Hubs travel loose in boxes, and the axle's thread gets dented just where the frame and its washer will sit. We want a throw-away guard for the right-hand end: pushed on by hand in the factory, pulled off by hand at the bicycle maker's.

The axle has a 3/8 in x 26 TPI thread, 9.525 mm across, with two flats 8.1 mm apart. It stands out 26 mm from the face of a locknut 18.6 mm across. Cover at least the first 11 mm from that face; the axle's end may stick out. The guard must stay on when the box is shaken, and must not mark the thread. It carries no other load. We ship 60,000 hubs a year.

Polypropylene is soft enough to leave the thread unmarked and tough enough for knocks, so the guard is a thin moulded cup with a hole in its roof for the axle.

It is 12.5 mm long and stands on the locknut's face. The mouth is 19.4 mm across, so the rim covers the nut's edge. The wall is 1.5 mm thick and stands well off the thread, so a dent in the guard does not reach it.

Only a short collar in the roof touches the axle. It is 3 mm long with a bore of 9.8 mm, clear of the thread, and has six evenly spaced ribs along the bore, 0.4 mm wide, with their crests on a circle of 9.1 mm. As the axle has flats, the collar grips on the two round sides only, which keeps the push light; whether it holds in a shaken box is to be tested. The crests of such a thread may lie about 0.2 mm under 9.525 mm, so a plain bore 0.1 mm under the full-size thread would be 0.1 mm too wide to grip the smallest. With the ribs, at least one bears on each round side of the axle. The smallest thread presses into it by 0.1 mm and a full-size one by 0.2 mm, which so narrow a rib should allow by hand; that push is to be tested too. The wall stays closed all round, so the thread stays covered.

The outside tapers by 0.2 mm toward the roof, and the inside opens toward the mouth, so the guard leaves a simple two-part mould. The roof's edge is rounded to 2 mm.

The part in CadQuery (millimetres):

```python
"""Thread guard."""

import math
import cadquery as cq

GUARD_BORE, RIBS, RIB_W, RIB_CIRCLE = 9.8, 6, 0.4, 9.1  # the ribs grip threads from 9.325 to 9.525 across
GUARD_D, GUARD_L, GUARD_WALL, GUARD_GRIP = 19, 12.5, 1.5, 3  # the cream cap that guards the thread until the hub is built in

r, grip = GUARD_D / 2, GUARD_BORE / 2
bend = 2 * math.sqrt(0.5)
guard = (
    cq.Workplane("XZ")
    .moveTo(r + 0.2, 0)
    .lineTo(r, GUARD_L - 2)
    .threePointArc((r - 2 + bend, GUARD_L - 2 + bend), (r - 2, GUARD_L))
    .lineTo(grip, GUARD_L)
    .lineTo(grip, GUARD_L - GUARD_GRIP)
    .lineTo(grip + 1.2, GUARD_L - GUARD_GRIP)
    .lineTo(grip + 1.3, GUARD_L - GUARD_WALL)
    .lineTo(r - GUARD_WALL, GUARD_L - GUARD_WALL)
    .lineTo(r + 0.2 - GUARD_WALL, 0)
    .close()
    .revolve(360, (0, 0), (0, 1))
)

ribs = (  # rooted in the collar
    cq.Workplane("XY")
    .workplane(offset=GUARD_L - GUARD_GRIP)
    .polarArray(RIB_CIRCLE / 2 + 0.5, 0, 360, RIBS)
    .rect(1, RIB_W)
    .extrude(GUARD_GRIP)
)

result = guard.union(ribs)
```
